In a three-way air valve, this sleeve sits in a 30 mm bore at the outlet and holds the two O-rings (18.64 × 3.53 mm) that an 18.8 mm plunger slides through. Measured from the outlet's centre, those rings lie at ±11.5 mm, two outer rings (26.7 × 1.78 mm) seal to the bore at ±12.5 mm, and the neighbouring sleeves end at ±15.15 mm. Air from rows of 3.3 mm holes in the plunger, centred 7.1 mm to either side at the ends of its stroke, must reach a gallery 18 mm wide round the sleeve through at least 100 mm². Supply at 13.8 bar pushes the sleeve endways with 590 N; 5,000 are needed a year.

The glands decide this part, so I turn it from free-cutting brass with glands, lips and outside in one chucking. Inside, 25.1 mm glands leave 3.15 mm for the 3.53 mm cord, an 11 % squeeze that keeps drag low. Outside, 27.3 mm grooves squeeze the static rings by 24 %. Each gland is closed on both sides, so no length in the stack alters its width.

The inner lip is only 0.5 mm wide and ends 8.6 mm from the centre. A plunger hole at 7.1 mm reaches 8.75 mm, so it is almost fully open. Between the lips the wall thins to 1 mm, 25.5 over 23.5 mm, and four 9.5 mm windows give 283 mm². The metal left between them is about 38 mm², so 590 N makes 16 MPa.

At 30 mm long the sleeve has 0.3 mm of play. Both ends are alike, so it can't be fitted the wrong way round.

The model, in OpenSCAD:

```openscad
// Middle spacer.

$fn = 96;

GLAND_D = 25.1;
GLAND_W = 4.8;
GROOVE_D = 27.3;
GROOVE_W = 2.4;
BORE_D = 30;
RING_PITCH = 23;
SEAL_AT = 12.5;  // from a port to its sleeve ring
WAIST_D = 25.5;
WAIST_L = 16;
WINDOW_D = 9.5;
WINDOWS = 4;
SLEEVE_D = BORE_D - 0.06;
WAIST_ID = 23.5;
SPACER_L = 30;
LIP_ID = 18.95;
LIP_W = 0.5;
RINGS = [-RING_PITCH / 2, RING_PITCH / 2];
SEALS = [-SEAL_AT, SEAL_AT];
LIP_AT = (RING_PITCH - GLAND_W) / 2 - LIP_W;
SEAL_BREAK = 0.2;

function both_ways(half) =
    concat(half, [for (i = [len(half) - 1 : -1 : 0]) [half[i][0], -half[i][1]]]);

// A turned sleeve with its windows, the O-rings' glands inside and the sleeve rings' grooves outside.
module sleeve(profile, rings_at, seals_at) {
    difference() {
        rotate_extrude()
            difference() {
                polygon(profile);
                for (z = rings_at)
                    translate([0, z])
                        square([GLAND_D, GLAND_W], center = true);
                for (z = seals_at)
                    translate([BORE_D / 2, z])
                        square([BORE_D - GROOVE_D, GROOVE_W], center = true);
            }
        for (i = [0 : WINDOWS - 1])
            rotate([0, 0, i * 360 / WINDOWS])
                translate([WAIST_D / 2, 0, 0])
                    rotate([0, 90, 0])
                        cylinder(d = WINDOW_D, h = WINDOW_D, center = true);
    }
}

end = SPACER_L / 2;
waist = WAIST_L / 2;
r = SLEEVE_D / 2;
half = [
    [WAIST_D / 2, waist],
    [r, waist],
    [r, end - SEAL_BREAK],
    [r - SEAL_BREAK, end],
    [LIP_ID / 2, end],
    [LIP_ID / 2, LIP_AT],
    [WAIST_ID / 2, waist]
];

sleeve(both_ways(half), RINGS, SEALS);
```
